Pressing screws hold down the coils of a transformer through a steel ring. Each screw needs a seat that passes the force on but keeps the screw electrically apart from the ring, which is earthed elsewhere. The voltage across it is only some tens of volts, but conducting dirt can settle out of the oil.

Neighbours, on the screw's axis: the ring has a recess 36 mm across and 5 mm deep. The screw turns on a loose steel disc, 27.5 mm across and 5 mm thick, which your part holds. The screw's point is 18 mm across and may land 5 mm off centre; 10 mm above the disc it widens to 24 mm.

The force is normally 10 kN and at most 18 kN, for decades, in oil at up to 100 °C. Twelve go into each transformer, 1440 a year.

A shallow cup does both jobs: its floor takes the force, and its rim keeps disc and screw away from the ring.

Under the disc the pressure averages 18,000 / 594 = 30 MPa. G10 laminate stands that in hot oil, where a softer board would creep and let the screw go slack. The floor is 4 mm thick.

The 28 mm bore holds the disc with 0.25 mm all round. It also just admits the 18 mm point when that lands 5 mm off centre. The outside is 35.8 mm, an easy drop into the recess.

The cup is 14 mm high, so its rim stands 5 mm above the disc and 5 mm below the screw's shoulder. Dirt would have to bridge 5 mm up, 4 mm across and 9 mm down, about 18 mm, to short it; with the point hard against the bore, 13 mm remain.

All surfaces are round, so it is turned from rod, with its edges broken.

CAD program (OpenSCAD, mm):

```openscad
// Thrust cup. Insulates the screw from the ring, which is earthed elsewhere.

$fn = 96;

BREAK = 0.5;
CUP_D = 35.8;
CUP_H = 14;
CUP_FLOOR = 4;
CUP_BORE = 28;

module cup(outside, height, bore, floor_h) {
    rotate_extrude()
        polygon([
            [0, 0],
            [outside / 2 - BREAK, 0],
            [outside / 2, BREAK],
            [outside / 2, height - BREAK],
            [outside / 2 - BREAK, height],
            [bore / 2 + BREAK, height],
            [bore / 2, height - BREAK],
            [bore / 2, floor_h],
            [0, floor_h]
        ]);
}

cup(CUP_D, CUP_H, CUP_BORE, CUP_FLOOR);
```
